Two of these blocks carry each folding arm of a drone, between hub plates 37 mm apart; 18,000 are needed a year. Take the pivot axis as datum: the lower plate lies 15.5 mm below it, and both plates end 13 mm inboard. Plate screws, M2.5, enter from above and below at 17 and 37 mm inboard. A 6.02 mm shaft is pressed in at the pivot. In flight a 6 mm post, 9.5 mm from the pivot on a line 5 degrees inboard of vertical, pushes inboard with 341 N, and the pivot takes the same force back. A 3.97 mm latch bar rests 18 mm inboard and 4 mm up, slides 6 mm inboard and 5 mm outboard, and pushes up with 108 N on landing. The arm folds down by 95 degrees, until its tube clamp, then 7.25 to 12.75 mm below the pivot, stops against the blocks' edge 13 mm inboard. Between the two blocks 18 mm stays free for cables, and the arm's moving cheeks start 14.5 mm from the middle.

The bore, the post's seat and the latch slot decide how much slack the locked arm has, so all three are cut in one set-up from 5 mm 6061-T6 plate. At 5 mm the block leaves 0.5 mm to the moving cheek.

The seat is a hollow that matches the 6 mm post, so 341 N spreads over 5 × 4.6 mm, about 15 MPa. The nose has a 5.5 mm radius round the 6 mm bore, which leaves 2.5 mm of wall for the press fit.

The slot is 4.05 mm wide. It gives the bar 0.08 mm of play before anodising, and its roof lies where the shut bar touches it. Its length covers the travel both ways with 0.5 mm spare outboard.

The block fills the full 37 mm and so spaces the plates. Its edges are drilled and tapped M2.5, 7 mm deep, in a jig. Two windows and a scoop in the back remove weight. Threads and reamed bores are plugged during anodising.

The model, in build123d:

```python
"""Hinge block."""

import math
from build123d import *

SCREW = 2.5
SCREW_CORE = 2.05
THREAD_DEPTH, CORE_DEPTH, DRILL_POINT = 7, 8, 118  # blind tapped holes
HUB_GAP = 37
PIVOT_OUT = 13
PIVOT_UP = 15.5  # above the bottom plate
RISE = 5
BLOCK_T = 5
BLOCK_BACK = 40
BLOCK_SCREWS = (-37, -17)
NOSE_R, BLOCK_SHOULDER, BLOCK_SCOOP, BLOCK_R = 5.5, 13, (7, 4), 2  # scoop: radius, depth
BLOCK_WINDOW, BLOCK_WINDOW_X, BLOCK_WINDOW_Y = (12, 6.5), -27, (-7, 15)
SEAT_FROM, SEAT_TO = 140, 240  # degrees round the stop post
PIVOT_D = 6
RUNNING_PLAY = 0.03
POST_D = 6
POST_UP = 9.5
LATCH_D, LATCH_BACK, LATCH_UP = 4, 18, 4
LATCH_PULL = 6
LATCH_SPARE = 5.5
LATCH_SLOT_W = 4.05  # the bar's running play, with room for the anodising
END_CHAMFER = 0.3


def sin(degrees):
    return math.sin(math.radians(degrees))


def cos(degrees):
    return math.cos(math.radians(degrees))


def turned(x, y, degrees):
    return x * cos(degrees) - y * sin(degrees), x * sin(degrees) + y * cos(degrees)


BOTH = (1, -1)
FROM_TOP = (Align.CENTER, Align.CENTER, Align.MAX)
LATCH_JOURNAL = LATCH_D - RUNNING_PLAY


def spun(points):
    """A round body about z, from its half section (radius, z)."""
    with BuildPart() as body:
        with BuildSketch(Plane.XZ):
            with BuildLine():
                Polyline(*points, close=True)
            make_face()
        revolve(axis=Axis.Z)
    return body.part


def drilled_hole(d):
    """A blind hole that goes down from z = 0, with the drill's point."""
    point = d / 2 * cos(DRILL_POINT / 2) / sin(DRILL_POINT / 2)
    return spun([(0, 0), (d / 2, 0), (d / 2, -CORE_DEPTH), (0, -CORE_DEPTH - point)])


def tapped_hole(d, core):
    with BuildPart() as hole:
        add(drilled_hole(core))
        Cylinder(d / 2, THREAD_DEPTH, align=FROM_TOP)
    return hole.part


def block_outline():
    """The hinge block from the side, with its windows and latch slot."""
    foot, head = -PIVOT_UP, HUB_GAP - PIVOT_UP
    post = Vector(turned(0, POST_UP, RISE))
    lip, back, heel = (post + Vector(turned(POST_D / 2, 0, angle)) for angle in (SEAT_FROM, (SEAT_FROM + SEAT_TO) / 2, SEAT_TO))
    with BuildSketch() as outline:
        with BuildLine():
            FilletPolyline((-PIVOT_OUT, foot), (-PIVOT_OUT, -NOSE_R), (0, -NOSE_R), radius=BLOCK_R)
            ThreePointArc((0, -NOSE_R), (NOSE_R, 0), (0, NOSE_R))
            Line((0, NOSE_R), heel)
            ThreePointArc(heel, back, lip)
            FilletPolyline(lip, (lip.X - BLOCK_R, BLOCK_SHOULDER), (-PIVOT_OUT, BLOCK_SHOULDER), (-PIVOT_OUT, head), radius=BLOCK_R)
            Polyline((-PIVOT_OUT, head), (-BLOCK_BACK, head), (-BLOCK_BACK, foot), (-PIVOT_OUT, foot))
        make_face()
        with Locations((-BLOCK_BACK - BLOCK_SCOOP[0] + BLOCK_SCOOP[1], LATCH_UP)):
            Circle(BLOCK_SCOOP[0], mode=Mode.SUBTRACT)
        with Locations(*[(BLOCK_WINDOW_X, y) for y in BLOCK_WINDOW_Y]):
            RectangleRounded(*BLOCK_WINDOW, BLOCK_R, mode=Mode.SUBTRACT)
        with Locations((-LATCH_BACK + (LATCH_SPARE - LATCH_PULL) / 2, LATCH_UP - (LATCH_SLOT_W - LATCH_JOURNAL) / 2)):  # the shut bar lies against the slot's roof
            SlotCenterToCenter(LATCH_PULL + LATCH_SPARE, LATCH_SLOT_W, mode=Mode.SUBTRACT)
    return outline.sketch


with BuildPart() as block:
    extrude(block_outline(), amount=BLOCK_T / 2, both=True)
    with Locations(*[Rot(side, 0, 0) * Pos(0, 0, BLOCK_T / 2) for side in (0, 180)]):
        CounterSinkHole(PIVOT_D / 2, PIVOT_D / 2 + END_CHAMFER, counter_sink_angle=90)
    for s, y in zip(BOTH, (-PIVOT_UP, HUB_GAP - PIVOT_UP)):
        with Locations(*[Pos(x, y) * Rot(s * 90, 0, 0) for x in BLOCK_SCREWS]):
            add(tapped_hole(SCREW, SCREW_CORE), mode=Mode.SUBTRACT)

result = block.part
```
